Please design the plate that ties together the two side walls of a small tracked robot near its front, and serves there as a work surface. Take as datum the point on its top face midway between the walls and 8 mm behind their front holes, x across the robot, y rearward.

The walls' inner faces stand at x = ±68 mm. Each has two M3 clearance holes, at y = -8 and y = 23, 7 mm below the top face; the screws come from outside. We can't weld, and our brake needs flanges at least 8 mm deep.

Pupils bolt sensors and small boards onto the top with M3 screws, at no fixed spacing. They also lean on it: allow 100 N at the middle. The robot is used indoors and dry. Volume is 3,000 a year.

The walls offer only holes in their faces, so the plate needs an upright surface at each end. I bend down a tab at both ends, 12 mm deep and 52 mm long, with its outer face at x = ±68. The M3 holes fall 7 mm down, which leaves only 1.35 mm between their edges and the end of the bend. Sheet of 2 mm wants about 4 mm there, so holes cut to size in the flat would be pulled oval. So I have them laser cut at 2.5 mm and drilled out to 3.3 mm after bending. The model shows the finished holes; the flat pattern for the laser must have the 2.5 mm ones.

The sheet is 2 mm 5052-H32, laser cut. A 100 N hand at the middle of a 136 mm span gives 100 × 136 / 4 = 3,400 N mm. The plate is 62 mm long there, less one slot of 3.4 mm, so the section modulus is 58.6 × 2² / 6 = 39 mm³ and the stress 87 MPa, under half of yield.

Since the add-ons have no fixed spacing, the top has rows of 3.4 mm slots instead of holes. An M3 screw slides along them. They run across the robot, in the direction of the span, so each takes only its own width out of the bending section.

The model, in FreeCAD:

```python
"""Front deck."""

import math
import FreeCAD as App
import Part
from FreeCAD import Vector

T = 2  # plates and brackets, unless a piece has a thickness of its own; the inside bend radius is one thickness
BEND = 2 * T  # outside bend radius
M3_HOLE = 3.3
SLOT = 3.4
HULL = 70  # outer face of a side plate
INSIDE = HULL - T
TAB, TAB_HOLE = 12, 7  # depth of a cross plate's end tabs, and of their screws
SCREWS = (-8, 23)  # the screws' places along the tabs


def symmetric(*half):
    """An outline from its corners on the +x side."""
    corners = list(half) + [(-x, y) for x, y in reversed(half)]
    points = [Vector(x, y, 0) for x, y in corners]
    return Part.Face(Part.makePolygon(points + points[:1]))


def slot(x0, x1, y, width=SLOT):
    """A slot by its overall ends."""
    r = width / 2
    a, b = x0 + r, x1 - r
    rim = Part.Wire([
        Part.LineSegment(Vector(a, y - r, 0), Vector(b, y - r, 0)).toShape(),
        Part.Arc(Vector(b, y - r, 0), Vector(x1, y, 0), Vector(b, y + r, 0)).toShape(),
        Part.LineSegment(Vector(b, y + r, 0), Vector(a, y + r, 0)).toShape(),
        Part.Arc(Vector(a, y + r, 0), Vector(x0, y, 0), Vector(a, y - r, 0)).toShape(),
    ])
    return Part.Face(rim).extrude(Vector(0, 0, -T))


def slot_pair(x0, x1, y):
    return [slot(-x1, -x0, y), slot(x0, x1, y)]


def end_tab(edge, tabs):
    """The tab bent down at the +x end of the plate, over the span tabs."""
    y = tabs[0]
    slant = math.sqrt(0.5)
    start = Vector(edge, y, 0)
    outer = Vector(INSIDE, y, -BEND)
    outer_end = Vector(INSIDE, y, -TAB)
    inner_end = Vector(INSIDE - T, y, -TAB)
    inner = Vector(INSIDE - T, y, -BEND)
    under = Vector(edge, y, -T)
    rim = Part.Wire([
        Part.Arc(start, Vector(edge + BEND * slant, y, BEND * slant - BEND), outer).toShape(),
        Part.LineSegment(outer, outer_end).toShape(),
        Part.LineSegment(outer_end, inner_end).toShape(),
        Part.LineSegment(inner_end, inner).toShape(),
        Part.Arc(inner, Vector(edge + T * slant, y, T * slant - BEND), under).toShape(),
        Part.LineSegment(under, start).toShape(),
    ])
    tab = Part.Face(rim).extrude(Vector(0, tabs[1] - tabs[0], 0))
    corners = [e for e in tab.Edges
               if abs(e.CenterOfMass.z + TAB) < 1e-6 and abs(e.Length - T) < 1e-6]
    tab = tab.makeFillet(2, corners)
    holes = [Part.makeCylinder(M3_HOLE / 2, T, Vector(INSIDE - T, s, -TAB_HOLE), Vector(1, 0, 0))
             for s in SCREWS]  # cut at 2.5 mm in the flat, and drilled out after bending
    return tab.cut(holes)


edge, tabs = INSIDE - BEND, (-22, 30)
top = symmetric((edge - 5, -32), (edge - 1, -27), (edge - 1, tabs[0]), (edge, tabs[0]), (edge, tabs[1]))
slots = []
for y in (-14, 14):
    slots += slot_pair(8, 54, y)
slots += slot_pair(25, 58, -26.5)
slots.append(slot(-19, 19, -26.5))
plate = top.extrude(Vector(0, 0, -T)).cut(slots)

tab = end_tab(edge, tabs)
result = plate.fuse([tab, tab.mirror(Vector(0, 0, 0), Vector(1, 0, 0))]).removeSplitter()
Part.show(result)
```
